The belt of a slide module ends in the carriage at both ends. This block holds one end and slides to tension it. Datum: the belt's back, and the block's outer face, which stands 4 mm out of the carriage.
- Recess above: 24 wide, roof at z 10.3, end wall 47.5 in, corners of radius 2.6. Saddle floor at z -7.9.
- An M4 screw at z 6 draws the block inward with up to 750 N.
- Belt clamp from below: two M3 at x ±7.5, 21.5 in; two hooks, 2 high, from 41.5 to 45 in, with an 11 mm gap between them.
- Two set screws push from one flank at z 7.3, 9.5 and 39.5 in.

Each block should move about 4 mm. It must not tip under load, and the screw heads stay inside its outline. Make 600 a year.

Tipping is the problem. The screw pulls 6.9 mm above the belt's cords, so 750 N turns the block with 5.2 N m: outer end up, inner end down. The recess's roof holds the outer end. For the inner end I add a foot, 5 x 3.5 mm, that passes between the clamp's hooks and stands on the saddle. It carries about 130 N. Block and foot are 18.05 mm high in 18.2 mm of room, so it slides with 0.15 mm of play, metal on metal, and the belt's thickness has no say.

The body is 23.5 x 45 x 10.2 mm and can go 2.5 mm in from its drawn place. Its inner corners match the recess's radius. Beside the foot are two rebates, 2.5 deep, whose front walls take the pull from the hooks. Counterbores sink the M4 head and both M3 heads.

It is milled from 6061-T6 bar, drilled lengthwise, tumbled and anodised black.

The part in CadQuery (millimetres):

```python
"""Belt tensioner."""

import math
import cadquery as cq

CLEAR = {3: 3.4, 4: 4.5, 5: 5.5}
BELT_PITCH = 5
BELT_BACK = 0.96
TEETH = 32
FEED = TEETH * BELT_PITCH  # travel for one turn
PITCH_R = FEED / (2 * math.pi)
AXIS_Z = 40
BELT_TOP = AXIS_Z + PITCH_R + BELT_BACK
RAIL_Z = 27
GUIDE_H = 24
M3_SINK_D = 6
PLATE_Z = 70
RECESS_H = 6.7
RECESS_R = 2.6
SADDLE_Z = RAIL_Z + GUIDE_H
SADDLE_T = 7.5
TENSIONER_W = 23.5
TENSIONER_H = 10.2
TENSIONER_L = 45
TENSIONER_EDGE = 0.5
TENSION_Z = 72.4
TENSION_SINK_D = 7.4
TENSION_SINK = 4
FOOT_W, FOOT_PLAY = 5, 0.15  # the tensioner slides under the plate with its foot on the saddle; the clamp hangs clear, however thick the belt
FOOT_H = PLATE_Z + RECESS_H - SADDLE_Z - SADDLE_T - TENSIONER_H - FOOT_PLAY
CLAMP_TEETH = 8
CLAMP_FIRST = 4
JAW_L = 41.5
REBATE_H = 2.5
HOOK_R = 2.1
CLAMP_SCREW_X = 7.5
CLAMP_SINK = 5
CLAMP_GROOVES = [-CLAMP_FIRST - k * BELT_PITCH for k in range(CLAMP_TEETH)]
CLAMP_SCREWS = [(s * CLAMP_SCREW_X, CLAMP_GROOVES[3] - BELT_PITCH / 2) for s in (-1, 1)]  # behind the fourth tooth
REBATE = (TENSIONER_W / 2, 2 * (TENSIONER_L - JAW_L))
REBATES = [(s * (FOOT_W + REBATE[0]) / 2, -TENSIONER_L) for s in (-1, 1)]


block = (
    cq.Workplane("XY", origin=(0, -TENSIONER_L, 0))
    .box(TENSIONER_W, TENSIONER_L, TENSIONER_H, centered=(True, False, False))
    .edges("|Z and <Y")
    .fillet(RECESS_R)
    .faces(">Z")
    .edges()
    .chamfer(TENSIONER_EDGE)
)

foot = cq.Workplane("XY", origin=(0, -TENSIONER_L, -FOOT_H)).box(
    FOOT_W, TENSIONER_L - JAW_L, FOOT_H, centered=(True, False, False)
)

# rebates for the clamp's hooks
rebates = (
    cq.Workplane("XY")
    .pushPoints(REBATES)
    .rect(*REBATE)
    .extrude(REBATE_H)
    .edges("|Z")
    .fillet(HOOK_R)
)

result = (
    block.union(foot)
    .cut(rebates)
    .copyWorkplane(cq.Workplane("XY", origin=(0, 0, TENSIONER_H)))
    .pushPoints(CLAMP_SCREWS)
    .cboreHole(CLEAR[3], M3_SINK_D, CLAMP_SINK)
    .copyWorkplane(cq.Workplane("ZX"))
    .pushPoints([(TENSION_Z - BELT_TOP, 0)])
    .cboreHole(CLEAR[4], TENSION_SINK_D, TENSION_SINK)
)
```
